- Seals the plastic lid of a robot joint against dust and splashes, IP54.
- Seat: the sloping end of a 116 mm round housing, cut at 17° to square. Its outer edge is an oval of 121.3 x 116 mm. Measured square to the joint's axis, its inner edge lies 55.2 mm from that axis at the low side and 55.8 mm at the high side.
- Lid: a recess whose floor stands 2 mm above the seat. The recess's wall is 58 mm from the axis at the low side and narrows to 57.4 mm at the high side. Carried square down onto the seat, the floor's inner edge falls 55.5 mm from the axis at the low side and 55.8 mm at the high side.
- Inside the housing: a flat steel plate, 109 mm across and square to the joint's axis. At the low side its edge stands 1.1 mm above the seat.
- Four M3 screws at 0.4 Nm close the lid.
- The lid is opened for service and closed again.
- 12,000 a year.

Light screws on a plastic lid can't squeeze solid rubber evenly, so this is foam, cut flat from sheet on a steel-rule die. It is 3 mm thick and is pressed to 2 mm, a third of its height.

A round housing cut at 17° has an oval end, so the gasket is an oval too: 119.8 x 114.6 mm outside. Square to the joint's axis it reaches 57.3 mm, which just passes the recess where it is narrowest, at 57.4 mm.

The band is 3 mm wide. The seat and the recess's floor are narrower, so between 1.5 and 1.8 mm of it is squeezed and the rest hangs inward. That extra width makes the ring easier to handle and keeps it from slipping off the edge. At the low side the band's inner edge, 54.3 mm from the axis, overlaps the steel plate by 0.2 mm; the foam gives way there.

CAD program (build123d, mm):

```python
"""Large lid gasket."""

from math import cos, radians
from types import SimpleNamespace
from build123d import *

EDGE = 0.3
BOARD_T = 1.6
MOUNT_T = 2
BOARD_STANDOFF = 10
LID_STANDOFF = 20
STAR_T = 2
SPRING_GAP = 1.2
CLUTCH_WASHER_T = 1
SHIM_T = 1.3  # under the clutch spring: chosen from 1 to 1.6 after running in, by the slip torque; 0.1 changes that by a tenth
REGISTER_GROOVE_W = 1.4
REGISTER_GROOVE = 0.75
REGISTER_LAND = 0.8
RING_T = 1.5
RING_GAP = 1.4
RING_HUB_H = 3.4
PIN_HEAD = 2.5
PIN_ROOT = 0.5
PIN_SPRING = SimpleNamespace(wire=0.3, outer=3, coils=18, free=20, fitted=11.5)
SPRING_BORE_L = 9
LID_WALL = 2.2
RECESS_DEPTH = 4.7
GASKET_T = 3
GASKET_IN = 0.7
GASKET_W = 3


def joint_size(**sizes):
    """The sizes of one joint module, with the heights that follow from stacking its parts."""
    s = SimpleNamespace(**sizes)
    s.z_spline = s.z_gear + s.spline_h
    s.z_back = s.z_gear + s.gear_length
    s.z_seat = s.z_back + s.plate_t
    s.z_front_bearing = s.z_gear + s.pilot_h - s.bearing_w
    s.z_front_seal = s.z_front_bearing - SPRING_GAP - EDGE - s.seal_w
    s.z_register_seal = s.z_gear + s.pilot_h - REGISTER_LAND - REGISTER_GROOVE_W / 2
    s.z_cam = s.z_gear + s.pilot_h + 0.5
    s.z_rear_seal = s.z_seat - 1.2 - s.seal_w
    s.z_rear_bearing = s.z_rear_seal - EDGE - s.bearing_w
    s.z_stator = s.z_seat + 1
    s.z_stack = s.z_stator + s.winding
    s.z_shoulder = s.z_stack + s.stack
    s.z_rotor, s.z_rotor_end = s.z_stack - 1, s.z_shoulder + 1
    s.z_sleeve = s.z_shoulder + 1.2
    s.z_winding = s.z_shoulder + s.winding
    s.z_star = s.z_winding + 3.5
    s.z_clutch = s.z_star - CLUTCH_WASHER_T - SPRING_GAP
    s.z_shim = s.z_clutch - SHIM_T
    s.z_snap = s.z_star + STAR_T + CLUTCH_WASHER_T
    s.z_pin = s.z_star - 0.5 - PIN_HEAD
    s.z_pin_boss = s.z_pin - PIN_ROOT
    s.z_spring = s.z_pin - s.pin_shank + SPRING_BORE_L - PIN_SPRING.fitted
    s.pin_bore_l = s.z_pin_boss - s.z_spring + 0.9  # to the drill's point, in whose cone the spring stands
    s.z_mount = s.z_star + 9
    s.z_head = s.z_mount + MOUNT_T
    s.z_motor_ring = s.z_head - RING_GAP - RING_T
    s.z_hub_end = s.z_motor_ring - EDGE
    s.z_tube_bearing = s.z_hub_end - s.tube_bearing.bearing_w
    s.z_output_ring = s.z_head + BOARD_T + RING_GAP + RING_T
    s.z_tube_end = s.z_output_ring + RING_HUB_H
    s.z_board = s.z_head + BOARD_STANDOFF
    s.z_lid_boss = s.z_board + BOARD_T + LID_STANDOFF
    s.z_lid_screw = s.z_lid_boss + LID_WALL
    s.z_lid_edge = s.z_lid_screw + RECESS_DEPTH
    s.rim = Plane(Pos(0, 0, s.z_rim) * Rot(0, -s.rim_slope, 0))
    s.gear_angles = [(k + 0.5) * 360 / s.gear_screws for k in range(s.gear_screws)]
    s.output_angles = [(k + 0.5) * 360 / s.output_screws for k in range(s.output_screws)]
    s.star_r, s.hub_flat = s.pin_r - 2, s.clutch_r - s.snap_depth - 0.15
    s.register_seal_bore, s.brim_seal_bore = 2 * (s.register_r - REGISTER_GROOVE), 2 * (s.spline_r + 2)
    return s


LARGE = joint_size(
    name="Large", r=58, seam=72, z_mouth=-65, z_rim=39, rim_slope=17, blend=6,
    lid_taper=1.5, lid_round=6, post_r=50.5, post_angles=(45, 135, 225, 315),
    # size 25 strain wave gear with its crossed roller bearing
    z_gear=-58, gear_length=34, gear_r=55, spline_r=42.5, spline_h=15, teeth_r=31.8, register_r=32.5, brim_t=3, cam_h=9, roller=3.5,
    screw=4, gear_screws=12, gear_circle=51, gear_screw_l=30, gear_thread=8.5, output_screws=16, output_circle=35.5, output_screw_l=16, output_grip=9, counterbore=7.5,
    # shaft, 6805 bearings and seals
    z_face=-71.5, pilot_h=4.5, plate_t=4, shaft_r=12.5, bearing="6805", bearing_r=18.5, inner_ring_r=14.4, bearing_w=7, seal_r=16, seal_w=4, tube_r=8.5, tube_bore_r=7,
    shaft_bore_r=10, tube_bearing=SimpleNamespace(shaft_r=8.5, inner_ring_r=9.95, bearing_r=13, bearing_w=5),
    # motor, brake and wire ways
    stator_r=42.5, rotor_r=26, hub_r=21, stack=16, winding=6, clutch_r=16, washer_r=23.5, pin_r=48.5, star_ring=19.5, star_root=4.5, star_round=15,
    pin_d=7, pin_shank=18, pin_head_d=11,  # stopped at full speed, the star strikes with 2 kN
    room_r=54.5, post_web=3, mount_r=54.5, board_r=53.5, way_r=50.8, notch_r=42, window=(24, -12, 32),
    # The clutch spring gives 170 N, and is shimmed to slip at 1.35 Nm: 136 Nm on the joint, or 195 when the arm drives the gear, which bears 369 for a moment.
    # DIN 471 ring, DIN 988 shim; 170 N of preload outweigh the gear's 120 N of thrust
    snap_t=1.5, snap_depth=0.85, shim_r=22.5, clutch_spring_r=20.8, clutch_sheet=0.6, clutch_free=2.15, preload_sheet=0.7,
    rated=120, peak=150)
LARGE.pin_angle, LARGE.head_angle, LARGE.lead_angle = 180, 90, 208
LARGE.plugs = {"J1": (-22, 0), "J2": (27, 0), "J3": (-5, -24), "J4": (-36, 16), "J5": (17, 29)}
LARGE.leads = {"J1": 34, "J2": 66, "J3": 38, "J4": 32, "J5": 40}
s = LARGE

stretch, r = 1 / cos(radians(s.rim_slope)), s.r - GASKET_IN
with BuildPart() as part:
    with BuildSketch():
        Ellipse(r * stretch, r)
        Ellipse((r - GASKET_W) * stretch, r - GASKET_W, mode=Mode.SUBTRACT)
    extrude(amount=GASKET_T)

result = part.part
```
